- Hood over the rear and sides of a pool cleaner's foot; it gathers dirt toward two side windows and holds down the ballast.
- Datum: floor under the foot's centre, x forward, y sideways, z up.
- Valve chest: 50 wide, with fins that reach y ±32, from x -25 above z 57 and from x -2 lower down. The plate goes on from behind. A rail on each side, x -25 to -5, has its underside at z 57 and reaches 3.6 out.
- Deck at z 25.5, with lipped grooves 3.2 wide beside the chest: x -46 to -39 (lip to z 35) and x -10 to -3 (lip to z 40).
- Windows between the grooves, up to z 49, stay open.
- Ballast: 36 diameter, top at z 49.5, x -73. A 4.2 mm screw stands 10.8 mm out of it.
- A disc turns below, up to z 19 near the middle and under z 16 beyond 100 mm. It covers the head of the ballast's screw, and comes off after the sole, which four plugged screws hold.
- Knocks at y ±161: 50 N down or 25 N backward.
- Sun, chlorine, no trapped air. 50,000 a year; owner-replaceable.

One screw has to be enough for the owner, so the plate slides home and one screw from above locks it. The ballast's 4.2 mm screw, from below, wouldn't be enough: the disc covers its head, so the sole's four plugs and screws, the sole and the disc would come off first. That makes five screws. The plate's screw is therefore an M4 x 30. It goes from a flat pad on the hood at z 71 down through the boss, bored 4.5 mm, and 8.5 mm into a thread in the ballast (71 - 49.5 = 21.5 mm lie above it). The ballast's designer is asked for a 3.3 mm bore, tapped M4 for 10 mm from each end, and for an M4 x 12 from below in place of the 4.2 mm screw. That short screw keeps the ballast on the deck, and the owner leaves it alone. Each side of the fork stands on two legs astride the window. The deck's grooves keep them from spreading, and the rail wedges them down.

It is a single moulding of UV-stabilised ABS, 322 mm across, with 2.7 mm walls. Its lower rim lies in one sloping plane, along which a two-plate tool parts. Only at the open wing tips and round the fork does the parting line climb, over drafted faces.

A 50 N knock bends the wing at the fork's corner with 50 × 0.126 = 6.3 N m. The corner therefore has a 4 mm radius, the walls there thicken inward to about 4 mm, and a 2.2 mm rib runs from each front leg out under the wing. Strength there is still close to the limit and needs a test. The front leg tapers by 1.6 mm toward its foot, so the groove holds it at the lip and isn't prised open. A slit right through the hood's crown, at x -30, lets the air out. On the rear slope, at x -98, its inner edge would be at about z 49, and the hood reaches z 75 inside. The top 26 mm could then keep their air, since a film of water closes the 0.3 mm gap at the chest (2 × 0.072 / 0.0003 = 480 Pa, or 49 mm of water). The slit is 6 mm wide, so a film across it holds back only 2 × 0.072 / 0.006 = 24 Pa, or 2.4 mm of water: less than 1 cm³ of air under the crown. An unbroken cross rib at the boss, x -73, would shut off the rear of the hood from z 49.5 up to the roof at z 65. It therefore has a 3 mm gap on each side of the boss, over its whole height, through which the air behind it reaches the slit.

The part in CadQuery (millimetres):

```python
"""Wing plate."""

import cadquery as cq
from math import cos, hypot, pi, radians, sin, tan

lean, axis_height = 45, 37
draft = 1
least_draft = 0.6
screw_clearance, screw_pad_z = 4.5, 71  # for the plate's M4 screw, whose head sits on a flat pad on the hood
pivot_s, nose_r, nose_play = 87, 4, 0.2
seat_angle = 50
flapper_r = 76
back_angle, seat_length, ledge_depth = 63, 80.5, 1.5
baffle_standoff = 16.5
baffle_wall = 2.8
baffle_play = 0.15
baffle_seat = 16.5
deck_top = 25.5
chest_bottom = 24.3
chest_width = 50
chest_wall = 3.2
fin_reach = 32
doorway_top = 39
window_to, window_top, window_rim, window_r = -10, 49, 0.3, 2  # dirt window under each wing
rail_from = -25
fences = ((-46, -39, 35), (window_to, -3, 40))
slide_play = 0.15
wing_wall, rim_z, rim_slope = 2.7, 30, 0.11
nose_centre, nose_length, nose_width, nose_top, nose_base, nose_fullness = -14, 100, 62, 78, 6, 2.4
wing_root, wing_tip = (20, -34, 56, 46), (161, 4, 45, 35)  # y, x of the crest, z of the crest, radius of the arch
wing_ridges, wing_blend = ((-33, -22), (33, 30)), 3  # degrees from the crest, at root and tip; radius where wing meets nose
cheek_from, cheek_to, cheek_top, cheek_wall_top = -46, -4, 57, 3.4
root_extra, root_end = 1.5, 90  # added inside to the walls where wing meets nose, and the y at which it has faded
fork_r, leg_taper = 4, 1.6  # in the corners of the fork; off the foot of each front leg
wing_rib, wing_rib_wall = ((-8, 27, 40.5), (-2, root_end, 44.5)), 2.2  # the ends of its lower edge, which clears the deck's front groove
vent_x, vent_size = -30, (6, 22)
ballast_x, ballast_d, ballast_height = -73, 36, 24


def xz(s, t=0):
    a = radians(lean)
    return s * cos(a) - t * sin(a), axis_height + s * sin(a) + t * cos(a)


def point(s, t=0, y=0):
    x, z = xz(s, t)
    return cq.Vector(x, y, z)


def step(start, length, angle):
    return start[0] + length * cos(radians(angle)), start[1] + length * sin(radians(angle))


def down_to(start, z, angle):
    return start[0] - (start[1] - z) / tan(radians(angle)), z


def taper(length, angle=draft):
    return length * tan(radians(angle))


up_tubes = point(1) - point(0)
pivot = xz(pivot_s)
upper_seat = lean - seat_angle / 2


def block(x0, x1, y0, y1, z, height, angle=least_draft):
    """A block with drafted sides, which has its given size at z."""
    length, width, loss = abs(x1 - x0), abs(y1 - y0), 2 * taper(abs(height), angle)
    return (
        cq.Workplane("XY", origin=((x0 + x1) / 2, (y0 + y1) / 2, z))
        .rect(length, width)
        .workplane(offset=height)
        .rect(length - loss, width - loss)
        .loft(ruled=True)
    )


def loft(wires, ruled=False):
    return cq.Workplane(obj=cq.Solid.makeLoft(wires, ruled))


def mirrored(half):
    return [*half, *((x, -y) for x, y in reversed(half) if y)]


def on_roof(length, lift=0):
    """A place along the upper seat, which is the inside of the valve chest's roof, measured from the valve's pivot, and lifted off it."""
    return step(step(pivot, nose_r + nose_play + lift, upper_seat + 90), -length, upper_seat)


def back_corner(wall=0, lift=None):
    """Where the upper seat meets the chamber's back wall; wall: so far behind it; lift: so far above the seat, if not as far."""
    angle, lift = radians(back_angle - upper_seat), wall if lift is None else lift
    return on_roof(seat_length + wall / sin(angle) - lift / tan(angle), lift)


def dirt_window():
    """It fills the chest's side between back wall and baffle. Once the disc lies on the floor, the two windows take the whole flow, and set the suction that holds the cleaner down"""
    sill, wall, baffle = chest_bottom - 2, back_corner(-window_rim), baffle_face(baffle_wall)[0]
    knee = (window_to, baffle[1] - (window_to - baffle[0]) / tan(radians(lean)))
    corners = [down_to(wall, sill, back_angle), down_to(knee, sill, 90 + draft), knee, down_to(baffle, window_top, lean + 90), down_to(wall, window_top, back_angle)]
    return (
        cq.Workplane("XZ")
        .polyline(corners)
        .close()
        .extrude(-chest_width)
        .edges("|Y")
        .filter(lambda e: e.Center().z > deck_top)
        .fillet(window_r)
    )


def baffle_face(depth=0):
    """The face of the baffle, a sloping plate inside the valve chest, or a line so far behind it, from the chest's back wall down to the flat of its tab."""
    top = back_corner(-baffle_play, ledge_depth - 0.2)
    above = (cq.Vector(top[0], 0, top[1]) - point(pivot_s - flapper_r - baffle_standoff - depth)).dot(up_tubes)
    start = step(top, -above / cos(radians(back_angle - lean)), back_angle)
    return start, down_to(start, baffle_seat - depth, lean + 90)


def nose(inset=0, extra=0):
    """The hood behind the body, lofted through arches; extra: a further inset of its flanks, between the wings."""
    power, sections = 2 / nose_fullness, []
    for k in range(12):
        a = radians(5 + 85 * k / 11)
        x, f = nose_centre - (nose_length - inset) * abs(cos(a)) ** power, sin(a) ** power
        half = nose_width / 2 - inset - extra * min(max(k - 6, 0) / 2, 1)
        arch = [cq.Vector(x, half * f ** 0.8 * abs(cos(b)) ** power * (1 if j < 8 else -1), nose_base - inset / 4 + (nose_top - nose_base - 0.75 * inset) * f * abs(sin(b)) ** power)
                for j, b in enumerate(j * pi / 16 for j in range(17))]
        sections.append(cq.Wire.assembleEdges([cq.Edge.makeSpline(arch, parameters=list(range(17))), cq.Edge.makeLine(arch[-1], arch[0])]))
    return loft(sections)


def wing_circle(y, inset=0, angle=None, d=None):
    """The wing's arch at y; or, with an angle from its crest, a small circle that is sunk into it."""
    f = (y - wing_root[0]) / (wing_tip[0] - wing_root[0])
    x, crest, r = (a + f * (b - a) for a, b in zip(wing_root[1:], wing_tip[1:]))
    x, z = (x, crest - r) if angle is None else step((x, crest - r), r - inset, 90 - angle)
    plane = cq.Plane(origin=(x, y, z), xDir=(0, 0, -1), normal=(0, 1, 0))
    return cq.Workplane(plane).circle(d / 2 if d else r - inset).val()


def wing(inset=0, extra=0):
    """The wing's arch; extra: a further inset at its root."""
    between = [wing_circle(root_end, inset)] if extra else []
    return loft([wing_circle(wing_root[0] - inset, inset + extra), *between, wing_circle(wing_tip[0] + 3 + inset, inset)], ruled=extra > 0)


def body_opening():
    """The fork of the wing plate, which slides on to the valve chest from behind."""
    def plan(z):
        side, spread = chest_width / 2 + slide_play, taper(cheek_top - z, least_draft)
        back = down_to(step(back_corner(chest_wall), 0.3, back_angle + 90), z, back_angle)[0]
        half = [(back, side + spread), (cheek_to - 2.5 - spread, side + spread), (cheek_to - spread, side + 0.7 + spread), (cheek_to - spread, fin_reach + 2.5 + spread), (40, fin_reach + 2.5 + spread)]
        fork = cq.Wire.makePolygon([cq.Vector(x, y, z) for x, y in mirrored(half)[::-1]], close=True)
        return fork.fillet2D(fork_r, [v for v in fork.Vertices() if v.X < 0 and abs(v.Y) > fin_reach])
    return loft([plan(8), plan(nose_top + 4)], ruled=True)


def under_rim():
    return (
        cq.Workplane("XZ", origin=(0, 300, 0))
        .polyline([(-250, rim_z - 250 * rim_slope), (250, rim_z + 250 * rim_slope), (250, -120), (-250, -120)])
        .close()
        .extrude(600)
    )


def span():
    return block(-150, 80, -wing_tip[0] - 1.5, wing_tip[0] + 1.5, 0, 100, 3)


def vent():
    """A slit right through the nose's crown, where the air gathers."""
    length, width, gain = vent_size[1], vent_size[0] - 0.6, 2 * taper(22)
    return (
        cq.Workplane("XY", origin=(vent_x, 0, 58))
        .slot2D(length, width, 90)
        .workplane(offset=22)
        .slot2D(length + gain, width + gain, 90)
        .loft(ruled=True)
    )


side, seat = chest_width / 2 + slide_play, deck_top + ballast_height

# Two ridges, the rim at the tip, and the cheek's top
trim = loft([wing_circle(wing_tip[0] - 6, 0.5), wing_circle(wing_tip[0] - 3, -1.6), wing_circle(wing_tip[0] + 2, -1.6)], ruled=True)
for root, tip in wing_ridges:
    trim = trim.union(loft([wing_circle(40, 1.8, root, 6), wing_circle(wing_tip[0] - 7, 1.8, tip, 6)]))
trim = trim.union(block(rail_from - 5, cheek_to + 3, side - 3, side + cheek_wall_top + 0.2, doorway_top, cheek_top - doorway_top))

# Each cheek stands on two legs astride the dirt window; they run in the grooves of the deck, which keep the fork from spreading
skirt = block(cheek_from, cheek_to + 2, side - 0.8, side + cheek_wall_top, cheek_top, deck_top - cheek_top).cut(dirt_window())
# The front leg tapers, so that its groove holds it at the lip and doesn't prise it
face, lip = side + cheek_wall_top, fences[-1][-1]
skirt = skirt.cut(
    cq.Workplane("YZ", origin=(window_to - 10, 0, 0))
    .polyline([(face - leg_taper, deck_top), (face, deck_top), (face, lip)])
    .close()
    .extrude(20)
).intersect(wing(wing_wall / 2))

# A rib runs from the front leg out under the wing, and carries the wing's load past the corner of the fork
(x0, y0, z0), (x1, y1, z1) = wing_rib
half = wing_rib_wall / 2
half_top = half + taper(cheek_top - z0, least_draft) * hypot(x1 - x0, y1 - y0) / (y1 - y0)
rib = (
    cq.Workplane("XY", origin=(0, 0, z0))
    .polyline([(x0 - half, y0), (x0 + half, y0), (x1 + half, y1), (x1 - half, y1)])
    .close()
    .workplane(offset=cheek_top - z0)
    .polyline([(x0 - half_top, y0), (x0 + half_top, y0), (x1 + half_top, y1), (x1 - half_top, y1)])
    .close()
    .loft(ruled=True)
    .intersect(
        cq.Workplane("YZ", origin=(-chest_width, 0, 0))
        .polyline([(y0, z0), (y1, z1), (y1, cheek_top), (y0, cheek_top)])
        .close()
        .extrude(2 * chest_width)
    )
    .intersect(wing(wing_wall / 2))
)

# Ribs and boss that the plate's screw draws down on to the ballast, which locks the plate on
cradle = (
    block(ballast_x - ballast_d / 2, ballast_x + ballast_d / 2, -0.7, 0.7, seat, 30, -least_draft)
    .union(block(ballast_x - 0.7, ballast_x + 0.7, -22, 22, seat, 30, -least_draft))
    .intersect(nose(wing_wall / 2))
)
# The cross rib stops 3 mm short of the boss on each side, so that the air behind it reaches the vent
for way in (1, -1):
    cradle = cradle.cut(block(ballast_x - 2, ballast_x + 2, way * 2, way * 7.8, seat - 1, 30))
# The boss goes on through the hood, and its top is the pad for the screw's head
cradle = cradle.union(
    cq.Workplane(obj=cq.Solid.makeCone(4.2, 4.6, 16, cq.Vector(ballast_x, 0, seat)))
).union(
    cq.Workplane(obj=cq.Solid.makeCone(4.6, 4.5, screw_pad_z - seat - 16, cq.Vector(ballast_x, 0, seat + 16)))
)


def at_blend(edge):
    middle = edge.positionAt(0.5)
    return wing_root[0] + 2 < abs(middle.y) < nose_width / 2 + 5 and wing_root[1] - 30 < middle.x < wing_root[1]


arch, room = wing(), wing(wing_wall, root_extra)
screw_hole = cq.Solid.makeCone(screw_clearance / 2 + 0.1, screw_clearance / 2, screw_pad_z - seat + 1, cq.Vector(ballast_x, 0, seat))

plate = nose().union(arch).union(arch.mirror("XZ")).cut(under_rim())
plate = plate.edges().filter(at_blend).fillet(wing_blend)
plate = (
    plate.union(trim)
    .union(trim.mirror("XZ"))
    .cut(under_rim())
    .cut(nose(wing_wall, root_extra))
    .cut(room)
    .cut(room.mirror("XZ"))
    .union(skirt)
    .union(skirt.mirror("XZ"))
    .union(rib)
    .union(rib.mirror("XZ"))
    .cut(body_opening())
    .intersect(span())
    .union(cradle)
    .cut(cq.Workplane(obj=screw_hole))
    .cut(vent())
)

result = plate
```
